Balls of 40 mm rise through the middle of this part while it turns a launcher's head 25° to each side. Heights are in mm from the lower bearing's underside and angles from straight ahead: two 50×65×7 bearings start at 0 and 37; a nylon idler of module 1 with 30 teeth runs at 180°, 51 mm from the axis, heights 24 to 32, for a ratio of 72 to 30; fixed stops stand 61.75° either side of 180°, outside radius 33.5; and a slotted sensor at 160°, radius 33.8, slot 5 mm wide and open upward from 12.5 to 20.5, must switch at mid-sweep. From 51 up to 66 the head's two halves clamp round it, keyed by 3.85 mm pegs from both sides at height 62; drive torque peaks at 1.15 N m, the 1.1 kg head hangs 140 mm forward, and 4,000 are made yearly.

Acetal suits a part that is gear and hub at once: it runs well against nylon and turns cleanly. It is injection moulded, then both bearing seats are turned to 50.06 mm in one chucking, which makes them round and in line. Moulding alone would leave draft on them.

The bore is 43 mm at its narrowest, 1.5 mm clear of a ball all round, and opens towards both ends for the mould's cores.

A sweep of 25° needs only a sector. Fourteen of the 72 teeth reach 33.75° to each side, so the sector's ends meet the stops at about 28°, with teeth still in mesh. Peak tooth force is 1.15 / 0.036 = 32 N.

Six ribs above and below the sector end as shoulders for the bearings. A 1.6 mm vane hangs into the sensor with its edge at 160°. The top tapers slightly for the clamp and has two 4 mm holes for the pegs.

CAD program (build123d, mm):

```python
"""Turret. It turns about the z axis, and +x is straight ahead; the lower bearing's underside, the brief's zero height, lies at z = 794."""

from math import acos, cos, degrees, pi, radians, sin, tan
from build123d import *

DRAFT = 1.0
FINE_DRAFT = 0.6
CUT = Mode.SUBTRACT
MODULE = 1
BACKLASH = 0.15
HOUSING_TOP = 838
BEARING, LOWER_BEARING = (50, 65, 7), 794  # 6810
UPPER_BEARING = HOUSING_TOP - BEARING[2]
TURRET_FOOT, TURRET_TOP, TURRET_BORE, TURRET_PEG_Z = 792, 860, 43, 856
PAN_TEETH = 72
SECTOR_TEETH = 14
PAN_GEAR_Z = 818
PAN_GEAR_WIDE = 8
VANE_R = 33.8
VANE_ARC = 30
HOME_ANGLE = 160
HOME_SEAT = 801.5
SIDE = Plane.XZ.location


def outline(corners, inset=0.0):
    """A polygon through (x, y) or (x, y, corner radius), drawn in by inset."""
    with BuildSketch() as s:
        Polygon(*[c[:2] for c in corners], align=None)
        for x, y, *radius in corners:
            if radius:
                fillet(s.vertices().sort_by_distance((x, y, 0))[0], radius[0])
        if inset:
            offset(amount=-inset, kind=Kind.INTERSECTION)
    return s.sketch


def rect(x0, x1, y0, y1, radius=0.0):
    with BuildSketch() as s:
        with Locations(((x0 + x1) / 2, (y0 + y1) / 2)):
            RectangleRounded(abs(x1 - x0), abs(y1 - y0), radius) if radius else Rectangle(abs(x1 - x0), abs(y1 - y0))
    return s.sketch


def pad(size, radius=0.0, centre=(0, 0), inset=0.0):
    (x, y), w, h = centre, size[0] / 2 - inset, size[1] / 2 - inset
    return rect(x - w, x + w, y - h, y + h, radius and radius - inset)


def polar(radius, angle):
    return (radius * cos(radians(angle)), radius * sin(radians(angle)))


def gear(teeth, first=0.0, count=None):
    """Involute teeth of 20 degrees, the first at that angle; with count, a sector of so many teeth."""
    pitch_r = MODULE * teeth / 2
    base_r, root_r, tip_r = pitch_r * cos(radians(20)), pitch_r - 1.25 * MODULE, pitch_r + MODULE
    involute = lambda r: degrees(tan(a := acos(min(base_r / r, 1))) - a)
    half = lambda r: degrees((pi * MODULE - BACKLASH) / 4 / pitch_r) + involute(pitch_r) - involute(r)
    radii = (max(base_r, root_r), pitch_r, tip_r)
    with BuildSketch() as s:
        with BuildLine():
            ends = []
            for k in range(count or teeth):
                middle = first + 360 * k / teeth
                for way in (-1, 1):
                    ThreePointArc(*[polar(r, middle + way * half(r)) for r in radii])
                    ends.append(polar(root_r, middle + way * half(root_r)))
                    if base_r > root_r:
                        Line(ends[-1], polar(base_r, middle + way * half(base_r)))
                Line(polar(tip_r, middle - half(tip_r)), polar(tip_r, middle + half(tip_r)))
            for a, b in zip(ends[1::2], ends[2::2]):
                Line(a, b)
            Polyline(ends[-1], (0, 0), ends[0]) if count else Line(ends[-1], ends[0])
        make_face()
    return s.sketch


def block(sketch, root, tip, lean=DRAFT, edge=0.0):
    """A sketch extruded from root to tip, its walls leaning in by lean, the tip's edge rounded."""
    way = (0, 0, 1 if tip > root else -1)
    with BuildPart() as p:
        extrude(sketch.moved(Pos(0, 0, root)), abs(tip - root), dir=way)
        if lean:
            draft([f for f in p.faces() if abs(f.normal_at().Z) < 0.5], Plane((0, 0, root), z_dir=way), lean)
        if edge:
            fillet(p.edges().filter_by_position(Axis.Z, tip - 0.01, tip + 0.01), edge)
    return p.part


def rise(sketch, root, tip, lean=DRAFT, edge=0.0, mode=Mode.ADD):
    add(block(sketch, root, tip, lean, edge), mode=mode)


def posts(points, d, root, tip, lean=FINE_DRAFT, mode=Mode.ADD):
    """Drafted round bosses, d across at the tip."""
    with Locations(*[Plane((x, y, root), z_dir=(0, 0, tip - root)) for x, y in points]):
        high, stand = abs(tip - root), (Align.CENTER, Align.CENTER, Align.MIN)
        if lean:
            Cone(d / 2 + high * tan(radians(lean)), d / 2, high, align=stand, mode=mode)
        else:
            Cylinder(d / 2, high, align=stand, mode=mode)


def wells(points, d, mouth, floor, lean=FINE_DRAFT):
    """Drafted round holes, d across at the floor."""
    posts(points, d, mouth, floor, lean, CUT)


def round_body(profile):
    """A profile of (radius, z) or (radius, z, corner radius), revolved about Z."""
    with BuildPart() as p:
        revolve(outline(profile).moved(SIDE), Axis.Z)
    return p.part


def spun(profile, mode=Mode.ADD):
    add(round_body(profile), mode=mode)


def drill(listed):
    """Jig-drilled holes: at, along, d and depth; a tapped one stands at its major diameter."""
    stand = (Align.CENTER, Align.CENTER, Align.MIN)
    for hole in listed:
        with Locations(Plane(hole["at"], z_dir=hole["along"])):
            Cylinder(hole.get("tap", hole.get("ream", hole["d"])) / 2, hole["depth"], align=stand, mode=CUT)
            if "countersink" in hole:
                Cone(hole["countersink"] / 2, 0, hole["countersink"] / 2, align=stand, mode=CUT)


def hole(at, along, d, depth, **more):
    return {"at": list(at), "along": list(along), "d": d, "depth": depth, **more}


def lean_over(length, lean=DRAFT):
    return length * tan(radians(lean))


CENTRE = [(0, 0)]
TURRET_HOLES = [hole((0, way * BEARING[0] / 2, TURRET_PEG_Z), (0, -way, 0), 4, 5) for way in (-1, 1)]
TURRET_NOSE = [(BEARING[0] / 2 - 0.05, HOUSING_TOP), (BEARING[0] / 2 - 0.05 - lean_over(TURRET_TOP - HOUSING_TOP, FINE_DRAFT), TURRET_TOP)]
TURRET_SEAT, TURRET_STOCK = BEARING[0] + 0.06, 0.3  # the bearings' seats are turned after moulding
machined = True

r, low, high = TURRET_SEAT / 2, LOWER_BEARING + BEARING[2], PAN_GEAR_Z + PAN_GEAR_WIDE
seat, waist = r if machined else r + TURRET_STOCK, r + TURRET_STOCK + 0.1
spread = 180 * SECTOR_TEETH / PAN_TEETH - 7
with BuildPart() as p:
    extrude(gear(PAN_TEETH, 180 - 180 * (SECTOR_TEETH - 1) / PAN_TEETH, SECTOR_TEETH).moved(Pos(0, 0, PAN_GEAR_Z)), PAN_GEAR_WIDE)
    with BuildSketch(mode=Mode.PRIVATE) as pocket:
        Circle(MODULE * PAN_TEETH / 2 - 3.8)
        add(outline([(0, 0), polar(60, 180 - spread), polar(60, 180 + spread)]), mode=Mode.INTERSECT)
    rise(pocket.sketch, high, PAN_GEAR_Z + 3, mode=CUT)
    with BuildSketch(mode=Mode.PRIVATE) as vane:
        Circle(VANE_R + 0.8)
        Circle(VANE_R - 0.8, mode=CUT)
        add(outline([(0, 0), polar(60, HOME_ANGLE), polar(60, HOME_ANGLE + VANE_ARC)]), mode=Mode.INTERSECT)
    rise(vane.sketch, PAN_GEAR_Z, HOME_SEAT + 6.5)
    spun([(0, TURRET_FOOT), (seat - 0.5, TURRET_FOOT), (seat, LOWER_BEARING), (seat, low), (waist, low), (waist + 0.2, PAN_GEAR_Z), (waist, UPPER_BEARING), (seat, UPPER_BEARING),
          (seat, HOUSING_TOP), *TURRET_NOSE, (0, TURRET_TOP)])
    with PolarLocations(r + 0.2, 6, 0):  # ribs, whose ends are the bearings' shoulders
        rise(pad((3.4, 2.4)), PAN_GEAR_Z, low, FINE_DRAFT)
        rise(pad((3.4, 2.4)), PAN_GEAR_Z, UPPER_BEARING, FINE_DRAFT)
    wells(CENTRE, TURRET_BORE, TURRET_FOOT, PAN_GEAR_Z)
    wells(CENTRE, TURRET_BORE, TURRET_TOP, PAN_GEAR_Z)
    if machined:
        drill(TURRET_HOLES)

result = p.part
```
